A drone lands on two level tubes, and needs something soft between them and the ground.
- Each tube is 9 mm in diameter and takes three of these parts: one at each end and one in the middle.
- The middle one sits between two joints whose faces are 51 mm apart. The joints reach 6.5 mm below the tube's axis and must not touch the ground.
- The tube's axis is to lie 11.5 mm above the ground.
- In a 3 g landing each part takes about 27 N.
- It is put on by hand from the tube's end, stays in place without glue, and can be taken off again.
- Grass and hard floors, dry weather. 1,800 a year.

An axis height of 11.5 mm makes the sleeve 23 mm in diameter. Unloaded, that keeps the joints 5 mm off the ground and puts 7 mm of foam under the tube. In a 3 g landing the foam gives. Pressed in by 2.5 mm, it stands on a flat about 14 mm wide, but only the 9 mm under the tube have something to be squeezed against. There the foam is squeezed by rather more than a quarter on average and, less the grooves and rounded edges, is 35 mm long: 27 N on 315 mm² is 86 kPa. So the foam must take at least 90 kPa at 25% compression, which leaves the joints about 2.5 mm clear. Upholstery foam, at about 4 kPa, would let them strike the ground. Being round, it needs no alignment on the tube.

The bore is 8 mm on a 9 mm tube, so the foam's own stretch grips it. Both ends of the bore flare by 1 mm a side over 2.5 mm, to start it over the tube's end. It can go on either way round.

At 44 mm long it fits the 51 mm between the joints with room to spare, so one size serves all three places. It is foamed in a shut mould round two mandrels, which meet in the middle and draw out at the ends. Two grooves, 2 mm deep, run round the outside, and the outer edges are rounded.

The model, in FreeCAD:

```python
"""Foam sleeve."""

import math

import FreeCAD as App
import Part
from FreeCAD import Vector

SKID_D = 9
SLEEVE_D, SLEEVE_L, SLEEVE_BORE = 23, 44, SKID_D - 1
SLEEVE_GROOVE_AT, SLEEVE_GROOVE, SLEEVE_EDGE = 7.7, (4.4, 1.6, 2), 1.2
SLEEVE_LEAD = (2.5, 1)              # length, and width a side


def profile(corners):
    """Half a section through corners (radius, z, fillet), to revolve about Z."""
    points = [Vector(x, 0, z) for x, z, f in corners]
    bends = []
    for i, (x, z, f) in enumerate(corners):
        p = points[i]
        if not f:
            bends.append((p, p, p))
            continue
        u = (points[i - 1] - p).normalize()
        v = (points[(i + 1) % len(points)] - p).normalize()
        angle = u.getAngle(v) / 2
        setback = f / math.tan(angle)
        middle = p + (u + v).normalize() * (f / math.sin(angle) - f)
        bends.append((p + u * setback, middle, p + v * setback))
    edges = []
    for i, (start, middle, stop) in enumerate(bends):
        edges.append(Part.LineSegment(bends[i - 1][2], start).toShape())
        if corners[i][2]:
            edges.append(Part.Arc(start, middle, stop).toShape())
    return Part.Face(Part.Wire(edges))


r, end, (mouth, root, depth) = SLEEVE_D / 2, SLEEVE_L / 2, SLEEVE_GROOVE
half = [(r, SLEEVE_GROOVE_AT - mouth / 2, 1), (r - depth, SLEEVE_GROOVE_AT - root / 2, 0.5), (r - depth, SLEEVE_GROOVE_AT + root / 2, 0.5), (r, SLEEVE_GROOVE_AT + mouth / 2, 1),
        (r, end, SLEEVE_EDGE), (SLEEVE_BORE / 2 + SLEEVE_LEAD[1], end, 0), (SLEEVE_BORE / 2, end - SLEEVE_LEAD[0], 0)]
sleeve = profile(half + [(x, -z, f) for x, z, f in reversed(half)]).revolve(Vector(0, 0, 0), Vector(0, 0, 1), 360)

result = sleeve
Part.show(result)
```
